We need the end stop for the base axis of a robot arm. It stands on the fixed base and catches the turret if the controller lets it overrun. What hits it is a round steel screw head, 24 mm across, that travels on a 210 mm radius about the base axis. Measured from the top of the mounting pad, the head spans heights of 38 to 54 mm, and the iron nose that carries it passes at 56 mm. The pad's middle is at 180°, on the same 210 mm radius. Working travel is 155° each way, and the head must be caught by 170° from either side.

The blow is 210 J. The nose must not see more than 35 kN, so the stop has to give way and then be replaced. The pad is 23 by 132 mm, long side across the radius, with four M8 threads 37 and 54 mm each side of the middle. 300 a year.

The stop has to be weak in a controlled way. A solid post 20 mm thick and 42 mm wide at its root would not start to yield until 20 × 42² / 6 × 235 / 30 = 46 kN, which is too much for the nose. So it is a small portal frame with a window, and its two 6 mm legs bend. The estimate is 11 mm of sway at a 25 kN peak, to be tested.

It is laser cut from 20 mm S235, which bends a long way before it tears. The legs' strength goes with the square of their width, so the laser leaves stock there and the window is milled to size.

The top is 56 mm wide, which catches the head at 169°. At 50 mm high it overlaps the head by 12 mm and clears the nose by 6 mm. The foot is 128 mm long and 14 mm high, with the four M8 heads sunk 8 mm.

The part in OpenSCAD (millimetres):

```openscad
// Stop post. It stands on y = 0, the top of the mounting pad; x runs across the radius and z through the plate's thickness.

$fn = 96;
eps = 0.01;

CLOSE = 8.4;  // ISO 273 fine, for the widest seat under the screws' heads
POST_T = 20;
POST_Z = [170, 220];
POST_HALF = 28;
POST_BEAM = 9;
POST_FOOT = [128, 14];
POST_LEG = 6;
POST_LEAN = 15;
POST_SCREWS = [-54, -37, 37, 54];
POST_SINK = [14, 8];  // diameter, depth
POST_FILLET = 3;
WINDOW_FILLET = 4.5;

high = POST_Z[1] - POST_Z[0];
sill = POST_FOOT[1];
lintel = high - POST_BEAM;

// The same spots, seen from the other side, close the outline.
function symmetric(side) =
    concat(side, [for (i = [len(side) - 1 : -1 : 0]) [-side[i][0], side[i][1]]]);

// Sill and lintel along a leg's outer edge, or so far inside it.
function post_leg(inset = 0) =
    let (x = POST_HALF - inset / cos(POST_LEAN))
    [[x - (lintel - sill) * tan(POST_LEAN), sill], [x, lintel]];

module post_window() {
    offset(r = WINDOW_FILLET) offset(delta = -WINDOW_FILLET)
        polygon(symmetric(post_leg(POST_LEG)));
}

// The foot and the head run past their ends here, so that their end corners stay sharp.
module post_outline() {
    over = 2 * POST_FILLET;
    intersection() {
        offset(r = POST_FILLET) offset(delta = -POST_FILLET)
            offset(r = -POST_FILLET) offset(delta = POST_FILLET)
                polygon(symmetric(concat(
                    [[POST_FOOT[0] / 2, -over], [POST_FOOT[0] / 2, sill]],
                    post_leg(),
                    [[POST_HALF, high + over]]
                )));
        translate([-POST_FOOT[0] / 2 - 1, 0])
            square([POST_FOOT[0] + 2, high]);
    }
}

module post_blank() {
    linear_extrude(POST_T)
        difference() {
            post_outline();
            post_window();
        }
}

// A screw's hole through the foot, with a flat-floored seat for its head.
module screw_hole() {
    translate([0, 0, -eps])
        cylinder(d = POST_SINK[0], h = POST_SINK[1] + eps);
    translate([0, 0, -eps])
        cylinder(d = CLOSE, h = sill + 2 * eps);
}

difference() {
    post_blank();
    for (x = POST_SCREWS)
        translate([x, sill, POST_T / 2])
            rotate([90, 0, 0])
                screw_hole();
}
```
